The lower starboard side of a submersible needs a smooth, removable cover. It floods freely, so it sees no depth pressure.

Axes: x from the centre line, y forward, z up from the skids.

- Outer lines (y: half width, keel height): 2800: 910, 1370; 2400: 1238, 945; 1600: 1470, 335; 330: 1470, 300; −700: 1436, 345; −1420: 1345, 485. The side is upright for 60 mm below z = 2000.
- Neighbouring panels meet it at z = 2000, at y = −1500 and, at the bow above z = 1650, at x = 800. The keel is open inboard of x = 800.
- A steel strip lies 15 mm inside the outer lines along the top seam. It takes M8 screws 30 mm below the seam, 200 to 365 mm apart. One, at y = 158, is fixed; the others slide lengthwise by 26 mm each way.
- Ledges at y = 1600, −95 and −1470 reach out to x = 845, 4 mm below the outer lines.
- Cold and pressure may shrink plastics by 1%.
- No fibre laminating. Two a year.

The cover is 4.4 m long and curved both ways, and only two are made a year. That rules out a closed mould. I form it from ASA sheet over a plug, then trim and drill it. The sheet's inner face takes the plug's shape, so the plug is cut 15 mm inside the hull's outer lines. ASA stands sun and sea water.

The wall is 15 mm, which fills the space between the outer lines and the steel strip, so the panel bears flat against it. Along the top run fifteen plain 9 mm holes for M8 screws. They need no slots of their own, because the strip lets the screws slide. From the fixed screw to the foremost one is 2.66 m along the curved seam, which at 1% shrinks by 26.6 mm. That is 0.6 mm more than the strip's 26 mm. The 9 mm holes give another 0.5 mm at each of the two screws, 27 mm in all, so it just fits if the screws are set in the middle of their holes and of their travel.

The lower edge has no screws at all. It is trimmed at x = 800 and rests on the three ledges, where it can slide as it shrinks. The top and aft edges stop 1 mm short of the seams, which leaves each neighbour its share of a 2 mm gap.

The part in FreeCAD (millimetres):

```python
"""Starboard belly."""

import math
import FreeCAD as App
import Part
from FreeCAD import Vector

Y = Vector(0, 1, 0)
CLEAR = {3: 3.4, 6: 6.6, 8: 9, 10: 11, 12: 13.5, 16: 17.5, 20: 22}  # ISO 273 clearance holes


def polar(r, angle):
    return r * math.cos(math.radians(angle)), r * math.sin(math.radians(angle))


SEAM, BELT = 2000, 60  # the side seam, and half the height of the upright belt that runs along it
WALL = 15
HULL = [  # station, half width, crown, keel; straight from station to station
    (3235, 12, 2068, 1932), (3222, 110, 2132, 1868), (3175, 280, 2228, 1770), (3085, 495, 2348, 1650), (2950, 720, 2486, 1510), (2800, 910, 2607, 1370),
    (2600, 1100, 2742, 1165), (2400, 1238, 2850, 945), (2200, 1340, 2934, 735), (2000, 1409, 2995, 555), (1800, 1452, 3034, 415), (1600, 1470, 3050, 335),
    (330, 1470, 3050, 300), (-700, 1436, 2980, 345), (-1060, 1403, 2934, 400), (-1420, 1345, 2880, 485), (-1700, 1282, 2833, 580), (-1950, 1208, 2785, 690),
    (-2200, 1118, 2729, 825), (-2450, 1008, 2662, 985), (-2700, 865, 2578, 1170), (-2900, 712, 2490, 1340), (-3060, 545, 2398, 1500), (-3135, 426, 2328, 1610),
    (-3195, 285, 2240, 1730), (-3220, 200, 2185, 1800), (-3240, 60, 2098, 1900)]
FAR = 5000
BAY = 800
BELLY_END = -1500
PANEL_GAP = 1
SEAM_SCREW_RISE, SEAM_SCREW_PITCH = 30, 360


def zone(x0, x1, y0, y1, z0, z1):
    return Part.makeBox(x1 - x0, y1 - y0, z1 - z0, Vector(x0, y0, z0))


def arcs_of(half, high):
    """Each quarter of a section is two arcs that meet at 45 degrees: the radii of the crown and of the side."""
    s = math.sqrt(0.5)
    return (s * half - (1 - s) * high) / (2 * s - 1), (s * high - (1 - s) * half) / (2 * s - 1)


def rim(row, angle, upper=True):
    """The point of a section whose normal rises (or falls) by angle, and that normal."""
    y, half, top, keel = row
    high, way = (top - SEAM if upper else SEAM - keel) - BELT, 1 if upper else -1
    crown, side = arcs_of(half, high)
    c, s = polar(1, angle)
    x, z = (half - side + side * c, side * s) if angle <= 45 else (crown * c, high - crown + crown * s)
    return Vector(x, y, SEAM + way * (BELT + z)), Vector(c, 0, way * s)


def normal_of(girthwise, run):
    return Vector(girthwise.x, -run.dot(girthwise) / run.y, girthwise.z).normalize()


def skin_point(k, angle, upper, out):
    point, girthwise = rim(HULL[k], angle, upper)
    if k in (0, len(HULL) - 1):
        return point + Y * (out if k == 0 else -out)
    fore, aft = (normal_of(girthwise, rim(HULL[j], angle, upper)[0] - point) for j in (k - 1, k + 1))
    return point + (fore + aft) * (out / (1 + fore.dot(aft)))


def hull(out=0):
    """The solid hull, grown by out."""
    sections = []
    for k in range(len(HULL)):
        halves = []
        for upper in (True, False):
            right = [skin_point(k, angle, upper, out) for angle in (0, 22.5, 45, 90)]
            halves.append(right + [Vector(-p.x, p.y, p.z) for p in right[2::-1]])
        top, bottom = halves[0], halves[1][::-1]
        edges = [Part.Arc(*top[i:i + 3]).toShape() for i in (0, 2, 4)]
        edges.append(Part.LineSegment(top[-1], bottom[0]).toShape())
        edges += [Part.Arc(*bottom[i:i + 3]).toShape() for i in (0, 2, 4)]
        edges.append(Part.LineSegment(bottom[-1], top[0]).toShape())
        sections.append(Part.Wire(edges))
    return Part.makeLoft(sections, True, True)


def belly_screws():
    """The row of screws below the side seam: the place of each and the way it faces."""
    places = []
    for fore, aft in zip(HULL[2:-5], HULL[3:-4]):
        start = Vector(fore[1], fore[0], SEAM - SEAM_SCREW_RISE)
        run = Vector(aft[1] - fore[1], aft[0] - fore[0], 0)
        count = max(round(run.Length / SEAM_SCREW_PITCH), 1)
        for k in range(count):
            point = start + run * ((k + 0.5) / count)
            if point.x > BAY + 30 and point.y > BELLY_END:
                places.append((point, Vector(-run.y, run.x, 0).normalize()))
    return places


def drill_at(shape, places, d, depth=WALL):
    """Holes under screw heads."""
    return shape.cut([Part.makeCylinder(d / 2, depth + 4, point + way * 2, way * -1) for point, way in places])


def skin(*limits, wall=WALL):
    return hull().common(zone(*limits)).cut(hull(-wall))


panel = skin(BAY, FAR, BELLY_END + PANEL_GAP, FAR, 0, SEAM - PANEL_GAP)
panel = drill_at(panel, belly_screws(), CLEAR[8])

result = panel.removeSplitter()
Part.show(result)
```
